Six octagonal aluminium arms, 40 mm across flats, lie in the hub tub of a spray drone, and this part closes over them and ties them together. Measured from the hub's upright axis and the arms' axes, the arms point every 60° from +x, with upper flats at z = 20 mm, an 8.2 mm hole at radius 117 and M5 threads at 100 and 134; the tub's inner wall is 163 mm out at each arm, its own ribs, 21.5 mm to each side of every arm's axis, rise to z = -1, the canopy's M3 screws need threads at radius 157 over each arm, at z = 37 at 0° and 180° and 44.5 at the others, and an electronics plate rests at z = 28 on screws at (±70, ±40). Peak thrust puts 65 N m on each arm's root, a power board 108 mm across below must stay within reach, and 2,000 are needed a year.

As a couple between decks 40 mm apart, 65 N m is 1.6 kN along each arm. The M5 screws clamp the 3 mm deck to the arm, and an 8 mm peg beside them takes the shear. If the peg took it all, its cored section of 40 mm² would see 40 MPa.

PA6-GF30, injection-moulded, gives pegs, ribs and posts in one shot and stays stiff. Ribs 2.4 mm thick stand 5 mm above the deck. Others reach down beside each arm with 0.3 mm of play, and so tie the deck against bending.

A hexagonal opening, 124 mm across flats, leaves the board within reach. Posts of two heights take M3 inserts for the canopy, and four bosses end at z = 28 for the plate. The rim stands 1 mm inside the tub's wall, which leaves room for the gate's stub.

The part in FreeCAD (millimetres):

```python
"""Hub top. The ribbed frame over the six arms, pegged and screwed to each"""

import math
import FreeCAD as App
import Part
from FreeCAD import Vector

ARMS, ARM_STEP = range(6), 60
DRAFT = 1
LEAST_DRAFT = 0.6
CORNER_ROUND, ROOT_ROUND = 1.1, 0.8  # inside corners of the nylon mouldings: between walls, and at the roots of ribs
HUB_SIDE = ((48, -164), (113, -126.5), (135, -65), (166, -31), (166, 31), (135, 65), (113, 126.5), (48, 164))
HUB_R = 166
HUB_TOP = 28
HUB_WALL = 3
RIB, RIB_RINGS = 2.4, (82.7, 117)
TOP_GAP = 1  # between the hub's wall and its top, with room for the gate's vestige
CRADLE_Y = 21.5
ARM_BOLTS = (100, 134)
ARM_PEG_X = 117
ARM_PEG_D = 8
ARM_PEG_H = 4
WELL_R = 62
PLATE_HOLE = (70, 40)
CANOPY_WALL = 2
CANOPY_SCREW_R = 157
CANOPY_SEATS = (39, 46.5, 46.5, 39, 46.5, 46.5)
OCT = 40
Z = Vector(0, 0, 1)
SIDES = (1, -1)


def tan(angle):
    return math.tan(math.radians(angle))


def polar(r, angle, z=0):
    return Vector(r * math.cos(math.radians(angle)), r * math.sin(math.radians(angle)), z)


def corners(x, y):
    return [(-x, -y), (x, -y), (x, y), (-x, y)]


def both_sides(side):
    """A whole outline from its right half, which is listed from front to rear."""
    return [Vector(x, y, 0) for x, y in [*side, *((-x, y) for x, y in reversed(side))]]


def inset(points, by):
    """A counterclockwise outline with every edge moved inward."""
    normals = [Z.cross(b - a).normalize() for a, b in zip(points, points[1:] + points[:1])]
    return [p + (m + n) * (by / (1 + m.dot(n))) for p, m, n in zip(points, normals[-1:] + normals, normals)]


def prism(points, z, height, draft=0.0):
    """An outline extruded from the level z; it narrows by the draft as it goes."""
    low = [p + Z * z for p in points]
    high = [p + Z * (z + height) for p in inset(points, abs(height) * tan(draft))]
    sides = [[a, b, d, c] for a, b, c, d in zip(low, low[1:] + low[:1], high, high[1:] + high[:1])]
    faces = [Part.Face(Part.makePolygon(side + side[:1])) for side in (low, high, *sides)]
    return Part.makeSolid(Part.makeShell(faces))


def peg(at, way, d, length, draft=0.0):
    """A round boss, pin or hole."""
    if draft:
        return Part.makeCone(d / 2, d / 2 - length * tan(draft), length, at, way)
    return Part.makeCylinder(d / 2, length, at, way)


def rib(a, b, z, height, turn=0):
    """A drafted rib from a to b, standing on the level z."""
    a, b = Vector(*a, 0), Vector(*b, 0)
    side = Z.cross(b - a).normalize() * (RIB / 2)
    return prism([a - side, b - side, b + side, a + side], z, height, LEAST_DRAFT).rotated(Vector(0, 0, 0), Z, turn)


def spans(edge, low, high):
    """Whether an edge reaches from one level to the other."""
    box = edge.BoundBox
    return abs(box.ZMin - low) < 0.05 and abs(box.ZMax - high) < 0.05


HUB_OUTLINE = both_sides(HUB_SIDE)


def hub_ribs(z, height):
    """The web: cradles along each arm, two rings, and a spoke between the arms."""
    inner = RIB_RINGS[0]
    ribs = []
    for turn in range(0, 360, ARM_STEP):
        ribs.append(rib((inner / math.cos(math.radians(30)) - 1, 0), (HUB_R + 5, 0), z, height, turn + 30))
        for s in SIDES:
            ribs.append(rib((inner, s * CRADLE_Y), (HUB_R + 5, s * CRADLE_Y), z, height, turn))
        for x in RIB_RINGS:
            end = x * tan(30) + 0.3
            ribs.append(rib((x, -end), (x, end), z, height, turn))
    return ribs


def arm_seats(part):
    """In the deck above the arms: a cored peg and two screw holes for each."""
    at = [polar(ARM_PEG_X, ARM_STEP * k, OCT / 2) for k in ARMS]
    pegs = [peg(p, -Z, ARM_PEG_D, ARM_PEG_H - 0.8, LEAST_DRAFT) for p in at]
    pegs += [peg(p - Z * (ARM_PEG_H - 0.8), -Z, ARM_PEG_D - 0.1, 0.8, 35) for p in at]  # lead-in
    holes = [peg(p - Z * ARM_PEG_H, Z, 3.6, ARM_PEG_H, DRAFT) for p in at]
    holes += [peg(polar(x, ARM_STEP * k, OCT / 2), Z, 5.5, HUB_WALL) for k in ARMS for x in ARM_BOLTS]
    return part.fuse(pegs).cut(holes)


deck, over = OCT / 2, OCT / 2 + HUB_WALL
rim = inset(HUB_OUTLINE, HUB_WALL + TOP_GAP)
well = [polar(WELL_R / math.cos(math.radians(30)), 30 + ARM_STEP * k) for k in ARMS]
posts = [polar(CANOPY_SCREW_R, ARM_STEP * k, CANOPY_SEATS[k] - CANOPY_WALL) for k in ARMS]

# the pockets between the ribs
pockets = prism(inset(rim, 2.2), HUB_TOP, over - HUB_TOP, DRAFT).cut(hub_ribs(over, HUB_TOP - over))
top = prism(rim, deck, HUB_TOP - deck, DRAFT).cut(pockets)
top = top.fuse([rib((RIB_RINGS[0], s * CRADLE_Y), (HUB_R - 8, s * CRADLE_Y), deck, 1 - deck, ARM_STEP * k) for k in ARMS for s in SIDES])
top = top.cut(prism(well, deck, HUB_WALL)).removeSplitter()

# corners between walls, without the four shallow bends of the rim
bend_x, bend_y = HUB_SIDE[5]
upright = [e for e in top.Edges if spans(e, over, HUB_TOP)]
top = top.makeFillet(CORNER_ROUND, [e for e in upright if math.hypot(abs(e.CenterOfMass.x) - bend_x, abs(e.CenterOfMass.y) - bend_y) > 8])

bosses = [peg(Vector(CANOPY_SCREW_R, 0, over), Z, 8.4, posts[k].z - over, LEAST_DRAFT).rotated(Vector(0, 0, 0), Z, ARM_STEP * k) for k in ARMS]  # posts for the canopy
bosses += [peg(Vector(x, y, over), Z, 6.4, HUB_TOP - over, DRAFT) for x, y in corners(*PLATE_HOLE)]
top = top.fuse(bosses)

# roots on the deck, corners of the well, and roots of the cradles under the deck
roots = [e for e in top.Edges if spans(e, over, over) and math.hypot(e.CenterOfMass.x, e.CenterOfMass.y) > WELL_R + 1]
roots += [e for e in top.Edges if spans(e, deck, over)]
roots += [e for f in top.Faces if f.BoundBox.ZMin < deck - 1 for e in f.Edges if spans(e, deck, deck)]
top = top.makeFillet(ROOT_ROUND, roots)

holes = [peg(at, -Z, 4, 5) for at in posts]
holes += [peg(at, -Z, 3.4, at.z - over, LEAST_DRAFT) for at in posts]
holes += [peg(Vector(x, y, deck), Z, 2.35, HUB_TOP - deck) for x, y in corners(*PLATE_HOLE)]
top = arm_seats(top.cut(holes))

result = top
Part.show(result)
```
